This part carries the customer's pressure tooling on a welding clamp and swings 97° with the clamp's output shaft. X and Y start on the shaft's axis. Z = 0 is the large end of a cone on the shaft.

- Shaft: the cone is 28.5 mm at Z = 0 and narrows at 30° to the axis to 27.2 mm. The shaft ends at Z = -22. Its last 18 mm are a hexagon, 23.94 mm across flats, with corners along X and flats that run out in a 3 mm radius.
- The clamp's head lies 0.5 mm from Z = 0, on the +Z side.
- Tooling face: X = 70, facing the shaft. Seven through holes lie at Y = 67 to 157, 15 mm apart, for M10 screws and 8 H7 dowels in turn, starting and ending with a screw.
- Worst load: 7.0 kN along X at Y = 142.
- No play on the shaft, yet removable on site.
- 2,000 a year, for weld shops.

A load of 7.0 kN at 142 mm puts 1,000 N m into a 24 mm hexagon, and any play would hammer the flats. So the hub is slit, 2 mm wide, and one M10 screw of class 12.9, 20 mm from the axis, draws it shut. At 80 N m it pulls about 40 kN. The hub has a 24 mm radius, with a lug to 32 mm for the screw.

The socket is 24 mm across flats. A 28 mm recess, 4 mm deep, clears the run-out of the flats, and its tapered mouth seats on the shaft's cone and sets the height.

The blade is 30 mm deep and 22 mm thick, level with the shaft's end. At the innermost screw hole the stress is 7.04 kN × 75 mm / 1,725 mm³ = 306 MPa, under half the yield of tempered 42CrMo4. The outline is flat, so it is cut from 25 mm plate and milled, and the socket is broached before slitting.

CAD program (FreeCAD, mm):

```python
"""Arm. Origin on the shaft's axis, in the face toward the head."""

import math
import FreeCAD as App
import Part
from FreeCAD import Vector

M10 = (10, 1.5, 8.5)
LEAD_IN = 0.5
SEAL_LEAD = 30
STOCK = 1.5
JOURNAL_D = 28.575
HEX_AF = 24
HEX_LEN = 18
STUB_SEAT_D = 28
ARM_T = 22
ARM_LEN = 168
ARM_OFFSET, BLADE_W, BLADE_FROM = 70, 30, 54
ARM_HUB_R, LUG_Y, SLIT_W = 24, 32, 2  # the hub is slit through a lug
ARM_OUTER, ARM_INNER, HEEL_R, THROAT_R, THROAT_X, ARM_EDGE = 15, 18, 36, 10, 62, 1
ARM_HOLES, ARM_PITCH, ARM_END, ARM_SCREW_D, ARM_DOWEL_D = 7, 15, 11, 10.5, 8  # tooling face: M10 screws and 8 H7 dowels in turn
ARM_SCREW_Y = 20
ARM_SCREW_CLEAR = 11
ARM_SPOT_D, ARM_SPOT, ARM_TAP, ARM_DRILL = 17, 1, 44, 47  # depths from the lug's side
SHAFT_D = JOURNAL_D - 0.03
ARM_HOLE_Y = [ARM_LEN - ARM_END - k * ARM_PITCH for k in range(ARM_HOLES)]

X, Z = Vector(1, 0, 0), Vector(0, 0, 1)


def bore(d, depth, point, direction):
    return Part.makeCylinder(d / 2, depth, point, direction)


def lead_in(d, point, direction, lead=LEAD_IN, angle=45):
    """The widened mouth of a bore, at an angle to its axis."""
    return Part.makeCone(d / 2 + lead, d / 2, lead / math.tan(math.radians(angle)), point, direction)


def tapered_mouth(d, depth, lead):
    """A bore whose mouth widens at 30 degrees to the axis, to seat on the shaft's cone."""
    return [bore(d, depth, Vector(), -Z), lead_in(d, Vector(), -Z, lead, SEAL_LEAD)]


def round_corner(before, corner, after, radius):
    """The arc that rounds a corner between two straight lines."""
    a = (before - corner).normalize()
    b = (after - corner).normalize()
    half = a.getAngle(b) / 2
    reach = radius / math.tan(half)
    middle = corner + (a + b).normalize() * (radius / math.sin(half) - radius)
    return Part.Arc(corner + a * reach, middle, corner + b * reach).toShape()


def hexagon(across_flats):
    r = across_flats / 2 / math.cos(math.radians(30))
    points = [Vector(r * math.cos(math.radians(60 * k)), r * math.sin(math.radians(60 * k)), 0) for k in range(6)]
    return Part.Face(Part.makePolygon(points + points[:1]))


def arm_blank_outline():
    """The arm as cut from plate, round the shaft's axis, with stock on the blade."""
    outer, inner = math.radians(ARM_OUTER), math.radians(ARM_INNER)
    face, back, tip = ARM_OFFSET + BLADE_W + STOCK, ARM_OFFSET - STOCK, ARM_LEN + STOCK
    below = Vector(ARM_HUB_R * math.sin(outer), -ARM_HUB_R * math.cos(outer), 0)
    behind, lug = Vector(-ARM_HUB_R, 0, 0), Vector(-ARM_HUB_R, LUG_Y, 0)
    above = Vector((LUG_Y - ARM_HUB_R / math.cos(inner)) / math.tan(inner), LUG_Y, 0)
    heel = Vector(face, face * math.tan(outer) - ARM_HUB_R / math.cos(outer), 0)
    throat = Vector(THROAT_X, THROAT_X * math.tan(inner) + ARM_HUB_R / math.cos(inner), 0)
    ledge = BLADE_FROM + STOCK
    corners = [  # each with its radius
        (below, 0),
        (heel, HEEL_R),
        (Vector(face, tip, 0), 0),
        (Vector(back, tip, 0), 0),
        (Vector(back, ledge, 0), 0),
        (Vector(THROAT_X, ledge, 0), 0),
        (throat, THROAT_R),
        (above, THROAT_R),
        (lug, 3),
        (behind, 0),
    ]
    edges = []
    start = below
    for k in range(1, len(corners)):
        corner, radius = corners[k]
        if radius:
            arc = round_corner(corners[k - 1][0], corner, corners[k + 1][0], radius)
            first, last = arc.valueAt(arc.FirstParameter), arc.valueAt(arc.LastParameter)
            # the arc's end nearer the previous corner comes first
            if first.distanceToPoint(start) > last.distanceToPoint(start):
                first, last = last, first
            edges += [Part.LineSegment(start, first).toShape(), arc]
            start = last
        else:
            edges.append(Part.LineSegment(start, corner).toShape())
            start = corner
    edges.append(Part.Arc(behind, Vector(0, -ARM_HUB_R, 0), below).toShape())
    return Part.Face(Part.Wire(edges))


face = ARM_OFFSET + BLADE_W
arm = arm_blank_outline().extrude(Vector(0, 0, -ARM_T))
arm = arm.makeChamfer(ARM_EDGE, [e for e in arm.Edges if e.BoundBox.ZLength < 1])

# the blade machined to size
arm = arm.common(Part.makeBox(face + 2 * ARM_HUB_R, ARM_LEN + 2 * ARM_HUB_R, 3 * ARM_T,
                              Vector(-2 * ARM_HUB_R, -2 * ARM_HUB_R, -2 * ARM_T)))
cuts = [Part.makeBox(BLADE_W, ARM_LEN, 3 * ARM_T, Vector(ARM_OFFSET - BLADE_W, BLADE_FROM, -2 * ARM_T))]

# the hub's hexagon, seat and slit
cuts.append(hexagon(HEX_AF).extrude(Vector(0, 0, -ARM_T)))
cuts += tapered_mouth(STUB_SEAT_D, ARM_T - HEX_LEN, (SHAFT_D - STUB_SEAT_D) / 2)
cuts.append(lead_in(HEX_AF - 1, Vector(0, 0, HEX_LEN - ARM_T), -Z, 2 * LEAD_IN))
cuts.append(Part.makeBox(SLIT_W, 2 * LUG_Y, 3 * ARM_T, Vector(-SLIT_W / 2, 0, -2 * ARM_T)))

# the clamping screw
screw = Vector(-ARM_HUB_R, ARM_SCREW_Y, -ARM_T / 2)
cuts += [
    bore(ARM_SPOT_D, ARM_SPOT, screw, X),
    bore(ARM_SCREW_CLEAR, ARM_HUB_R, screw, X),
    bore(M10[0], ARM_TAP, screw, X),
    bore(M10[2], ARM_DRILL, screw, X),
]

# the tooling face's holes
for k, y in enumerate(ARM_HOLE_Y):
    d = ARM_DOWEL_D if k % 2 else ARM_SCREW_D
    front, back = Vector(face, y, -ARM_T / 2), Vector(ARM_OFFSET, y, -ARM_T / 2)
    cuts += [bore(d, BLADE_W, back, X), lead_in(d, back, X), lead_in(d, front, -X)]

for tool in cuts:
    arm = arm.cut(tool)

result = arm.removeSplitter()
Part.show(result)
```
